Ten cables and air tubes, one 5 mm thick, three 4.5 mm and six 4 mm, pass through a metal hub at a robot's shoulder, round the tail of a motor on the same axis. The part wanted keeps them off the hub's edges and leads them out in one place while the arm swings through 225°. Datum is the hub's inner face, which has three M3 threads on a 104 mm circle; the housing round it leaves 116 mm. From there the hub's 92 mm bore runs 26 mm outward. The motor is 70 mm across up to 16 mm from the datum and 52 mm beyond. The lines must leave outward, centred 75° clockwise from one screw, seen from the outer end, about 37 mm from the axis. Nothing may stand out more than 30 mm from the datum. We build 300 a year.

Moving lines would chafe on a metal edge, so the liner is acetal. It is a tube with a flange at one end and a thin web at the other.

The tube is 91.8 mm outside, for an easy fit in the hub, and its wall is only 1.6 mm. That leaves a ring 9.3 mm deep round the 70 mm motor, enough for the thickest line over a 4 mm one, which takes 9 mm. The web is 3 mm thick and ends 29 mm from the datum. Its 56 mm hole clears the motor's tail by 2 mm all round.

A curved window, 14 mm wide, is milled through the web on a 37 mm radius. It spans 34° between the centres of its round ends, which makes room for five lines side by side in two layers. The moving lines would chafe on square edges, so these are rounded: to 1 mm on the outer face, and to 0.25 mm on the inner, where the tube's wall begins 0.3 mm from the window. I scrape the inner one by hand, as the wall leaves a cutter no room.

The flange, 112 mm across and 4 mm thick, takes the three screws. I turn the outside while the tube is still thick, then bore it, as the finished wall would not stand clamping.

The part in CadQuery (millimetres):

```python
"""Hub liner. z runs outward from the flange's inner face; the datum, the hub's inner face, lies at z = 4."""

import math
import cadquery as cq

LEAD = 0.5  # lead-in chamfer
CLEAR = {3: 3.4, 4: 4.5, 5: 5.5, 6: 6.6, 8: 9}


def polar(r, angle, x=0, y=0):
    return x + r * math.cos(math.radians(angle)), y + r * math.sin(math.radians(angle))


HUB_BORE = 92
HUB_EXIT, EXIT_R, EXIT_WIDE, EXIT_HALF = 75, 37, 14, 17
EXIT_ROUND = (0.25, 1)  # radii of the window's inner and outer edges; the tube's wall begins 0.3 from the window
LINER_FLANGE, LINER_WEB, LINER_LONG = 4, 3, 33
FLANGE_R, TUBE_R = 112 / 2, (HUB_BORE - 0.2) / 2
INSIDE_R, MOUTH_R = 88.6 / 2, 56 / 2
WEB_Z = LINER_LONG - LINER_WEB

# the turned piece, as (radius, z)
profile = [
    (FLANGE_R - LEAD, 0),
    (FLANGE_R, LEAD),
    (FLANGE_R, LINER_FLANGE - LEAD),
    (FLANGE_R - LEAD, LINER_FLANGE),
    (TUBE_R, LINER_FLANGE),
    (TUBE_R, LINER_LONG - LEAD),
    (TUBE_R - LEAD, LINER_LONG),
    (MOUTH_R + LEAD, LINER_LONG),
    (MOUTH_R, LINER_LONG - LEAD),
    (MOUTH_R, WEB_Z + LEAD),
    (MOUTH_R + LEAD, WEB_Z),
    (INSIDE_R, WEB_Z),
    (INSIDE_R, LEAD),
    (INSIDE_R + LEAD, 0),
]
liner = cq.Workplane("XZ").polyline(profile).close().revolve(360, (0, 0, 0), (0, 1, 0))

# the curved window in the web
first, middle, last = -HUB_EXIT - EXIT_HALF, -HUB_EXIT, -HUB_EXIT + EXIT_HALF
inner, outer = EXIT_R - EXIT_WIDE / 2, EXIT_R + EXIT_WIDE / 2
window = (
    cq.Workplane("XY", origin=(0, 0, WEB_Z))
    .moveTo(*polar(outer, first))
    .threePointArc(polar(outer, middle), polar(outer, last))
    .threePointArc(polar(EXIT_WIDE / 2, last + 90, *polar(EXIT_R, last)), polar(inner, last))
    .threePointArc(polar(inner, middle), polar(inner, first))
    .threePointArc(polar(EXIT_WIDE / 2, first - 90, *polar(EXIT_R, first)), polar(outer, first))
    .close()
    .extrude(LINER_WEB)
)
liner = liner.cut(window)
for z, radius in zip((WEB_Z, LINER_LONG), EXIT_ROUND):
    # only the window's edges have their centres away from the axis
    liner = liner.edges(cq.selectors.BoxSelector((-15, -50, z - 0.1), (35, -20, z + 0.1))).fillet(radius)

screw_holes = cq.Workplane("XY").polarArray(104 / 2, 0, 360, 3).circle(CLEAR[3] / 2).extrude(LINER_FLANGE)

result = liner.cut(screw_holes)
```
